Both eyelids of a plush puppy close together, driven by one link. Datum: the lids' common axis, x from the middle of the face.

- Fixed eyes: spheres of radius 18.5 at x = ±35.5. Sockets round the lids: radius 20.5. Visible openings: radius 14.4.
- Bearings, split along the axis: 3.2 mm bores in side walls whose inner faces lie at x = ±57.3, and 4.2 mm bores at x = -2.7 to -0.1 and 7.3 to 9.9.
- The link is 2.4 mm thick, centred at x = 2.9, with a 3.2 mm hole. It acts 5.5 mm from the axis and must not come off.
- Travel is 93 degrees, from open to shut, with a few degrees of play.
- Open, the lid edge's outer corner stands 20 degrees above the line of sight, and the link's pin lies straight across the axis from it.
- The cover's inner face lies 18 mm behind the axis.
- The drive gives only about 3 N mm at the shut end.
- Open, the lid edges should slant outward and down by about 20 degrees.

With 3 N mm to spend, two separate lids and a coupling would waste it in friction and play. I mould both lids, the bar between them and the crank as one piece of ABS.

Each lid is a shell of 20 mm outside radius, 1.2 thick. That leaves 0.3 mm over the eye and 0.5 to the socket. The opening spans 2 × asin(14.4/20) = 92 degrees, so a 130 degree arc still overlaps after its leading edge is cut back to the 20 degree slant. Open, its rear edge reaches 20 × cos 30 = 17.3 mm behind the axis, 0.7 short of the cover.

Hubs of 6 mm beside each eye carry the lid's narrow ends. The outer trunnions are 3 mm and the middle bar 4 mm, each 0.2 under its bore, and the bar is held on both sides of the crank.

The crank web is 2.4 mm thick and stands in the space between link and bearing. Its 3 mm pin passes through the link, and the end is heat-staked to a 4.4 mm head. A clip there would be one more small part.

The model, in build123d:

```python
"""Lid rocker. Both lids on one cross link. Their leading edges lie at +y, the crank at -y. With y up and z to the front, that is 70 degrees further back than open."""

import math
from build123d import *

EYE_X = 35.5
WALL = 1.6
PIN_DRAFT = 0.6
SHUT_DRAFT = 5
PLAY = 0.2  # running clearance
LID_R = 20
LID_T = 1.2
LID_ARC = 130
LID_SLANT, LID_BROW, LID_CORNER = 20, 12, 22  # the edge slants outward and down: it lies so many degrees further back over the pupil and at the inner corner
LID_WIDTH, CRANK_WEB = 31, 10.2  # width of the slanted edge and of what reaches past a quarter turn; reach of the crank's web from the axis
FRAME_R = 23.4
EYES = [(EYE_X, 0), (-EYE_X, 0)]
CRANK_T = 3
LID_CRANK = 5.5
PIN_D = 3
LINK_T = 2.4
PIN_HEAD = (4.4, 0.8)  # staked on the crank's pin, to keep the link on
TRUNNION, BAR, HUB, HUB_START = 3, 4, 6, 18.9
X, Y, Z = Vector(1, 0, 0), Vector(0, 1, 0), Vector(0, 0, 1)


def grown(root, tip, draft=PIN_DRAFT):
    return abs(tip - root) * math.tan(math.radians(draft))


def peg(d, root, tip):
    """A drafted round along z, d across at its tip."""
    return Solid.make_cone(d / 2 + grown(root, tip), d / 2, abs(tip - root), Plane((0, 0, root), z_dir=Z * (tip - root)))


def rib(long, wide, root, tip, corner=0, draft=PIN_DRAFT):
    """A drafted block along z, long by wide at its tip."""
    more = grown(root, tip, draft)
    with BuildPart() as block:
        with BuildSketch(Plane((0, 0, root), X, Z * (tip - root))):
            RectangleRounded(long + 2 * more, wide + 2 * more, corner + more) if corner else Rectangle(long + 2 * more, wide + 2 * more)
        extrude(amount=abs(tip - root), taper=draft)
    return block.part


def across(d, long):
    """A round along x."""
    return Solid.make_cylinder(d / 2, long, Plane((-long / 2, 0, 0), z_dir=X))


def pin_end(d, head, staked):
    """The end of a pin, from z = 0 up: the head that a hot tip makes, or the plain tail of the same volume that is moulded."""
    cap = Solid.make_cone(head[0] / 2, head[0] / 2 - 0.5, head[1])
    long = cap.volume / (math.pi * d * d / 4)
    return cap if staked else peg(d - 2 * grown(0, long), 0, long)


LINK_X = CRANK_T / 2 + PLAY + LINK_T / 2


def eyelid():
    """The left lid, whose outer corner lies at +x."""
    middle = rib(LID_WIDTH - 2 * grown(LID_R / 2, LID_R, SHUT_DRAFT), 3 * LID_R, HUB, -LID_R - 1, draft=SHUT_DRAFT)
    with BuildPart() as sides:  # beside the hubs it ends after a quarter turn
        Box(3 * LID_R, LID_R, 3 * LID_R, align=(Align.CENTER, Align.MAX, Align.CENTER))
        add(middle, mode=Mode.SUBTRACT)
    with BuildPart() as slant:  # what is cut back from the leading edge
        with BuildSketch(Plane.YZ):
            Polygon((0, 0), Vector(2 * LID_R, 0).rotate(Axis.Z, -LID_CORNER), (2 * LID_R, LID_R), align=None)
        extrude(amount=2 * LID_R, both=True)
        split(bisect_by=Plane(Rot(-LID_BROW, 0, 0) * Rot(0, -LID_SLANT, 0)))
        add(middle, mode=Mode.INTERSECT)
    with BuildPart() as lid:
        with BuildSketch():
            Circle(LID_R)
            Circle(LID_R - LID_T, mode=Mode.SUBTRACT)
            with Locations((0, HUB / 4)):
                Rectangle(2 * LID_R + 2, LID_R, align=(Align.CENTER, Align.MIN), mode=Mode.INTERSECT)
        revolve(axis=Axis((0, 0, 0), -X), revolution_arc=LID_ARC)
        add([slant.part, sides.part], mode=Mode.SUBTRACT)
    return lid.part


def between_hubs(more=0):
    """The room between the two hubs of a lid."""
    return rib(2 * (HUB_START + more - grown(0, LID_R, SHUT_DRAFT)), 2 * LID_R, HUB, -LID_R, draft=SHUT_DRAFT)


staked = True

hub_end = FRAME_R - WALL - PLAY - 0.1
with BuildPart() as hubs:
    add(across(HUB, 2 * hub_end))
    add(between_hubs(), mode=Mode.SUBTRACT)
with BuildPart() as rocker:
    with Locations(EYES[0]):
        add([eyelid(), *hubs.solids()])
    mirror(about=Plane.YZ)
    with Locations(*[(side * (EYE_X + FRAME_R - 1.5), 0) for side in (1, -1)]):
        add(across(TRUNNION, 2.6))
    add(across(BAR, 2 * (EYE_X - hub_end) + 1))
    with BuildSketch(Plane.YZ.offset(LINK_X + LINK_T / 2 + PLAY)):  # crank web
        SlotCenterPoint(((BAR + 1) / 4 - CRANK_WEB / 2, 0), (0, 0), BAR + 1)
    extrude(amount=2.4)
    with Locations((LINK_X, -LID_CRANK)):
        add(across(PIN_D, LINK_T + 2 * PLAY))
    with Locations(Plane((LINK_X - LINK_T / 2 - PLAY, -LID_CRANK, 0), Y, -X)):
        add(pin_end(PIN_D, PIN_HEAD, staked))
    chamfer(rocker.edges().group_by(Axis.X)[0] + rocker.edges().group_by(Axis.X)[-1], 0.3)

result = rocker.part
```
